Design the piece that carries a 0.5 kg satellite antenna on top of a cart's mast, outdoors in all weather, ten a year. The mast's end has an M12 thread 36 mm deep, and a 12 mm thick cap with a 13.5 mm hole lies on that end and has to be held down by the same piece; the antenna has a 5/8-11 UNC socket 19 mm deep in a flat underside, and its cable plug needs at least 80 mm between that underside and the cap. Jolts reach 3 g, about 16 N at a point 35 mm above the antenna's underside.

Both ends are threads and everything between is round, so this is one turned piece. Stainless 303 cuts cleanly and needs no coating, which would spoil the thread fits.

The M12 thread is 62 mm long: 30 mm goes into the mast, and the rest passes the cap and takes a washer and nut that clamp it. A 14 mm shank leads up to a 20 mm collar. The antenna seats on the collar, 100 mm above the cap, so the plug has its room.

Above the collar stand 16 mm, short of the socket's 19, so the antenna seats before the thread bottoms. The first 4 mm are relieved to 12.8 mm to let the threading tool run out.

Bending is worst just above the nut: 16 N × 122 mm on a 9.85 mm thread core gives 21 MPa.

The model, in build123d:

```python
"""Antenna stem."""

from build123d import *

LOW = (Align.CENTER, Align.CENTER, Align.MIN)
LEAD_IN = 0.5
UNC_D = 15.875
STEM = [(12, 62), (14, 74), (20, 6), (UNC_D, 16)]
STEM_RELIEF = (12.8, 4)  # diameter and width, under the antenna's thread


def length(lands):
    return sum(l for d, l in lands)


def outline(lands, bore=False):
    """The (radius, z) corners of a stepped shaft or bore, with a lead-in on every edge that stands out."""
    points, z, way = [], 0, -1 if bore else 1
    for k, (d, l) in enumerate(lands):
        edges = [LEAD_IN if n in (-1, len(lands)) or way * (d - lands[n][0]) > 2 * LEAD_IN + 0.5 else 0 for n in (k - 1, k + 1)]
        points += [(d / 2 - way * edges[0], z), (d / 2, z + edges[0])][not edges[0]:]
        points += [(d / 2, z + l - edges[1]), (d / 2 - way * edges[1], z + l)][not edges[1]:]
        z += l
    return points


def shape(points, radii=0, plane=Plane.XY):
    """A sketch through the points, with one radius for all corners or one for each."""
    with BuildSketch() as flat:
        with BuildLine():
            Polyline(*points, close=True)
        make_face()
        for point, r in zip(points, radii if isinstance(radii, list) else [radii] * len(points)):
            if r:
                fillet(flat.vertices().sort_by_distance((*point, 0))[0], r)
    return plane * Face(flat.face().outer_wire()) if flat.face().normal_at().Z > 0 else plane * -flat.face()


def half_section(outside, inside=None):
    return shape(outline(outside) + (outline(inside, True)[::-1] if inside else [(0, length(outside)), (0, 0)]), plane=Plane.XZ)


def disc(d, low, high, x=0, y=0, mode=Mode.ADD):
    with Locations((x, y, low)):
        Cylinder(d / 2, high - low, align=LOW, mode=mode)


collar = length(STEM[:-1])
with BuildPart() as stem:
    revolve(half_section(STEM), Axis.Z)
    disc(UNC_D + 1, collar, collar + STEM_RELIEF[1], mode=Mode.SUBTRACT)
    disc(STEM_RELIEF[0], collar, collar + STEM_RELIEF[1])

result = stem.part
```
